- Holds a robot joint's stator, front shaft bearing and grease seal, and is clamped between gear and link.
- Datum: the face against the gear's brim; plus is toward the gear.
- Gear: brim Ø90, bore Ø68. Twelve M3 positions on Ø84 at 15° + 30°k: ten through screws into the link, and two (105°, 285°) that hold the gear to this part.
- Gear parts to clear: the flexspline's web at +2.1 from Ø50 to Ø68, and the turning cam at +8.5.
- Link: seat face at -4.5, bore Ø77.
- Stator: Ø70, from -9.5 to -27.5, bonded; windings reach 5 mm further each way.
- Bearing 20 × 27 × 4: from -1.5 to +2.5, outer ring sliding. Seal 20 × 26 × 4: from +3.5 to +7.5.
- Rear cover: Ø70 spigot, shoulder at -40.5; four radial M2.5 screws at -36.5, at 45° + 90°k.
- Up to 103 N m passes through the clamped flange.
- 1,200 a year.

Rotor and stator must share one axis, so the stator bore and the bearing seat both open to the rear and can be turned in one clamping. Every main surface is round, which makes this a turned part from 6061-T6 bar, with the flange drilled afterwards.

The flange is Ø90 by 4.5 mm. Behind it a short Ø76.97 spigot centres the housing in the link, and the barrel then drops to Ø75 so that it slides in freely. The stator bore is Ø70.05, which leaves 0.025 mm a side for adhesive and a wall of about 2.5 mm. A small step inside stops the stack at its position.

The bearing seat is Ø27.01, so the outer ring can slide. A groove at its shoulder removes the tool's corner radius, and the ring seats flat. The hub in front carries the seal and ends 1 mm short of the cam. A Ø67.99 pilot centres the gear's brim.

CAD program (CadQuery, mm):

```python
"""Motor housing large. The brief's datum, the face against the gear's brim, lies at z = -30.5; plus z is toward the gear."""

import math
import cadquery as cq

FIT = 0.015
CLOSE_FIT = 0.005
GLUE = 0.025  # a side
LEAD_IN = 0.4
RELIEF_W, RELIEF_DEPTH = 0.9, 0.15  # the groove at a bearing's shoulder takes the turning tool's radius away
BEARING_FACE = -10
FLANGE_T, WALL_T, CUP_SPIGOT = 4.5, 3.5, 7
CUP_ANGLES = (45, 135, 225, 315)
MOTOR_BEARING = (20, 27, 4)
SEAL = (20, 26, 4)
MOTOR_SEAT_R = MOTOR_BEARING[1] / 2 + CLOSE_FIT

ring_r, bearing_w, brim = 35, 17.5, 3
stator_r, stack, winding = 35, 18, 5
gear_r, gear_holes = 45, 12
mount_r, seat_r = gear_r - 3, gear_r - 6.5
gear_angles = [360 * (k + 0.5) / gear_holes for k in range(gear_holes)]
housing_angles = gear_angles[gear_holes // 4::gear_holes // 2]
mount_angles = [a for a in gear_angles if a not in housing_angles]
barrel_r = stator_r + 2.5
housing_face = BEARING_FACE - bearing_w - brim
seat_face = housing_face - FLANGE_T
front_bearing = housing_face - 1.5
stack_front = seat_face - winding
cup_face = stack_front - stack - winding - 1

CLEARANCE = {2: 2.4, 2.5: 2.9, 3: 3.4, 4: 4.5, 5: 5.5, 6: 6.6}
SUNK_HEAD = 2.24


def chamfered(corners):
    """A turned profile (r, z); a third number chamfers that corner."""
    out = []
    for k, (r, z, *size) in enumerate(corners):
        for other in (corners[k - 1], corners[(k + 1) % len(corners)]) if size else ():
            share = size[0] / math.dist((r, z), other[:2])
            out.append((r + (other[0] - r) * share, z + (other[1] - z) * share))
        if not size:
            out.append((r, z))
    return out


def around(r, angles):
    return [(r * math.cos(math.radians(a)), r * math.sin(math.radians(a))) for a in angles]


face, rear, hub = housing_face, cup_face - CUP_SPIGOT, housing_face + 7.5
pilot, bore_r, rim, web = ring_r - 1 - CLOSE_FIT, stator_r + GLUE, stator_r - 0.8, front_bearing + MOTOR_BEARING[2]

profile = [
    (SEAL[1] / 2, hub, LEAD_IN), (16, hub, LEAD_IN), (16, face + 1.2),
    (pilot, face + 1.2, 0.3), (pilot, face),
    (gear_r, face, 0.3), (gear_r, seat_face, 0.3),
    (seat_r - FIT, seat_face), (seat_r - FIT, seat_face - 2.5), (seat_r - 0.5, seat_face - 3),
    (barrel_r, seat_face - 3), (barrel_r, rear, 0.3),
    (bore_r, rear, LEAD_IN), (bore_r, stack_front), (rim, stack_front), (rim, face - WALL_T),
    (MOTOR_SEAT_R, face - WALL_T, LEAD_IN), (MOTOR_SEAT_R, web),
    (12.3, web), (12.3, hub - SEAL[2]), (SEAL[1] / 2, hub - SEAL[2]),
]

housing = cq.Workplane("XZ").polyline(chamfered(profile)).close().revolve(360, (0, 0, 0), (0, 1, 0))

# relief groove at the shoulder of the motor bearing's seat
groove = cq.Workplane("XY", origin=(0, 0, web - RELIEF_W)).circle(MOTOR_SEAT_R + RELIEF_DEPTH).extrude(RELIEF_W)
housing = housing.cut(groove)

# along the axis: clearance holes, and two holes tapped M3
flange = cq.Workplane("XY", origin=(0, 0, housing_face))
housing = housing.copyWorkplane(flange).pushPoints(around(mount_r, mount_angles)).hole(CLEARANCE[3], FLANGE_T + 0.4)
housing = housing.copyWorkplane(flange).pushPoints(around(mount_r, housing_angles)).hole(3, FLANGE_T + 0.4)

# radial: countersunk M2.5 screws, entered from just outside the barrel
above = 0.2
for x, y in around(barrel_r + above, CUP_ANGLES):
    side = cq.Workplane(cq.Plane(origin=(x, y, cup_face - 3), xDir=(0, 0, 1), normal=(x, y, 0)))
    housing = (
        housing.copyWorkplane(side)
        .pushPoints([(0, 0)])
        .cskHole(CLEARANCE[2.5], SUNK_HEAD * 2.5 + 2 * above, 90, depth=2.9 + above)
    )

result = housing
```
